This part carries the servo motor that drives a wafer robot's lift. The motor stands upright, shaft down, on a seat 38 mm above the robot's base, and drives a ball screw beside it by a toothed belt.

Datum: the motor's axis at the base's top. The screw's axis is 75 mm away, and the belt must be tensioned by moving the motor 2 mm either way along that line. The motor has a 60 mm square flange, a 50 mm register 3 mm high and four M5 screws on a 70 mm circle. Its pulley, 36 mm across, reaches from 5 to 25 mm up.

A round cover of 133.5 mm inside radius surrounds the robot. Its axis lies 28 mm from the datum towards the screw and 84 mm to one side.

At the lift's peak the belt pulls with 200 N, 15 mm above the base. Tensioning must be possible from above, with the motor in place. We make 20 a year.

Tensioning from above decides the shape: the clamping screws have to stand outside the 60 mm motor. The mount is a bridge with feet that reach 46 mm from the axis. Their slots, centred at 38 mm, let an M5 screw shift 2 mm either way, and its washer stays clear of the motor.

There are three feet, two towards the screw and one away from it. A fourth, on the cover's side, would reach 139 mm from the robot's axis, beyond the sheet at 133.5 mm.

The legs are 13 mm thick and 42 mm apart, 3 mm clear of the pulley on each side. The 10 mm top lies 3 mm above it. A recess 50 mm wide and 4 mm deep centres the motor, whose screws are tapped into the legs' tops.

It is milled in one piece from 6061-T6 and anodised. At the peak the belt's 200 N is in one strand, 16 mm off the motor's axis, so it twists the mount as well. The foot towards the screw on the cover's side gets the most, 100 N, to hold by friction. Its M5 screw, tightened to 4 N m, clamps with about 4 kN, which holds 400 N even at a friction of 0.1.

The model, in build123d:

```python
"""Lift motor mount. Slides on three slotted feet to tension the belt; their screws stand clear of the motor, and are turned from above."""

from build123d import *

LIFT_MOUNT_H = 38
LIFT_MOUNT_W = 68
LIFT_FOOT_X, LIFT_FOOT_L, LIFT_FOOT_T, LIFT_FOOT_W, BELT_SETTING = 38, 46, 8, 13, 2  # slots let a motor slide so far each way
LIFT_SERVO = (60, 136, 0)
CLEAR = {2: 2.4, 2.5: 2.9, 3: 3.4, 4: 4.5, 5: 5.5, 6: 6.6, 8: 9}
HIGH = (Align.CENTER, Align.CENTER, Align.MAX)
UP = (0, 0, 1)
RIGHT = (1, 0, 0)
BACK = (0, 1, 0)
CUT, BOTH = Mode.SUBTRACT, (-1, 1)


def on(x, y, z, out=UP, along=None):
    """A place on a face: its z points out of the face."""
    return Location(Plane((x, y, z), x_dir=along or (BACK if out[0] else RIGHT), z_dir=out))


def each(frames, places):
    """Every place in every frame."""
    frames, places = ([v] if isinstance(v, Location) else v for v in (frames, places))
    return [frame * place for frame in frames for place in places]


def lifted(places, by):
    return each(places, Pos(0, 0, by))


def ring(circle, count, start=0, z=0, out=UP):
    return [Rot(0, 0, start + 360 * k / count) * on(circle / 2, 0, z, out) for k in range(count)]


def block(x, y, z, mode=Mode.ADD):
    """A box; each size is (from, to), or a width about the origin."""
    spans = [sorted(v) if isinstance(v, tuple) else (-v / 2, v / 2) for v in (x, y, z)]
    with Locations(tuple((a + b) / 2 for a, b in spans)):
        Box(*(b - a for a, b in spans), mode=mode)


def pad(w, d, r, z0, z1, at=(0, 0), mode=Mode.ADD):
    """A plate or pocket with round corners."""
    with BuildSketch(Plane.XY.offset(z0)) as shape:
        with Locations(at):
            RectangleRounded(w, d, r)
    extrude(shape.sketch, z1 - z0, mode=mode)


def drill(places, d, depth):
    with Locations(places):
        Cylinder(d / 2, depth, align=HIGH, mode=CUT)


def slots(places, length, width, depth):
    with BuildSketch() as slot:
        SlotOverall(length, width)
    extrude([place * slot.face() for place in places], -depth, mode=CUT)


LIFT_MOUNT_HOLES = [on(x * LIFT_FOOT_X, y * (LIFT_MOUNT_W - LIFT_FOOT_W) / 2, 0, UP, (x, 0, 0)) for x, y in ((1, -1), (1, 1), (-1, 1))]
LIFT_MOTOR_HOLES = ring(70, 4, 45)


def lift_bridge(length, width, leg, bore, holes, m):
    """A bridge over a pulley of the lift belt, which runs along x; `leg` is a leg's length and width."""
    pad(length, width, 3, LIFT_MOUNT_H - 10, LIFT_MOUNT_H)
    with Locations([(0, s * (width - leg[1]) / 2) for s in BOTH]):
        block(*leg, (0, LIFT_MOUNT_H))
    drill(on(0, 0, LIFT_MOUNT_H), 30, 10)
    drill(on(0, 0, LIFT_MOUNT_H), bore, 4)
    drill(lifted(holes, LIFT_MOUNT_H), m, 12)


with BuildPart() as mount:
    lift_bridge(LIFT_SERVO[0], LIFT_MOUNT_W, (LIFT_SERVO[0], LIFT_FOOT_W), 50, LIFT_MOTOR_HOLES, 5)
    with Locations(LIFT_MOUNT_HOLES):
        block((-LIFT_FOOT_X, LIFT_FOOT_L - LIFT_FOOT_X), LIFT_FOOT_W, (0, LIFT_FOOT_T))
    slots(lifted(LIFT_MOUNT_HOLES, LIFT_FOOT_T), CLEAR[5] + 2 * BELT_SETTING, CLEAR[5], LIFT_FOOT_T)

result = mount.part
```
